- Job: hold down the upper end of a coil spring that presses a robot's drive wheel onto the floor.
- Datum: the top face of the steel base plate it stands on, 8 mm thick, with a 16.2 mm hole through it for the post's foot.
- The spring stands round the post: 26 mm inside, lower end 28 mm above the datum, 116 mm long when free and 78 when fitted. It pushes up with 0.8 kN, and 0.9 kN when the wheel rises.
- The spring's lower seat moves with the wheel and has a 25 mm hole round the post.
- A cap closes the spring. Its middle is 8 mm thick, reaches 4 mm into the coil and has a countersunk hole for an M8 screw.
- The spring has to be fitted with hand tools, without a press.
- 400 needed a year.

The spring pushes the cap upward, so the post is a tie rod. Bright S235 bar of 16 mm, sawn, faced and tapped, is enough: round the M8 thread 151 mm² remain, and 900 N makes 6 MPa. The bar also leaves 4.5 mm all round in the moving seat.

The post ends 102 mm above the plate, where the cap's underside must sit: 28 + 78 - 4. The cap lands on solid steel there, which sets the spring's length without measuring.

The thread replaces a press. With the spring free, the cap stands 38 mm too high. An M8 x 50 screw reaches 42 mm below the cap, so it catches the first 4 mm of thread and then draws the spring down. That is why the thread is 44 mm deep. The screw must be ordered threaded up to its head, with at least 42 mm of thread. A stock M8 x 50 has only 28 mm, and its plain shank would jam in the post with the cap still 14 mm too high. The foot enters the base plate by 6 mm and is welded there.

CAD program (CadQuery, mm):

```python
"""Spring post. Origin in the base plate's top face; the cap seats on its end."""

import cadquery as cq

GROUND_CLEARANCE = 30
PITCH = {3: 0.5, 4: 0.7, 5: 0.8, 6: 1, 8: 1.25, 10: 1, 12: 1.75}  # M10 is a fine thread
TAP_DRILL = {3: 2.5, 4: 3.3, 5: 4.2, 6: 5, 8: 6.8, 10: 9, 12: 10.2}
SPRING_FITTED = 78
SPRING_Z = 66
SPRING_POST_D = 16
SPRING_THREAD = 44
CAP_SPIGOT_T = 4
BASE_T = 8
BASE_TOP = GROUND_CLEARANCE + BASE_T
TAB_DEPTH = 6


def tapped(body, face, m, depth):
    """Cuts a blind thread into the middle of a face, with the drilled run-out below it."""
    return (
        body.faces(face).workplane(origin=(0, 0, 0)).hole(TAP_DRILL[m], depth + 2 * PITCH[m])
        .faces(face).workplane(origin=(0, 0, 0)).hole(m, depth)
    )


SPRING_POST_HEIGHT = SPRING_Z + SPRING_FITTED - CAP_SPIGOT_T - BASE_TOP

post = (
    cq.Workplane("XY")
    .workplane(offset=-TAB_DEPTH)
    .circle(SPRING_POST_D / 2)
    .extrude(TAB_DEPTH + SPRING_POST_HEIGHT)
)
post = tapped(post, ">Z", 8, SPRING_THREAD)

result = post
```
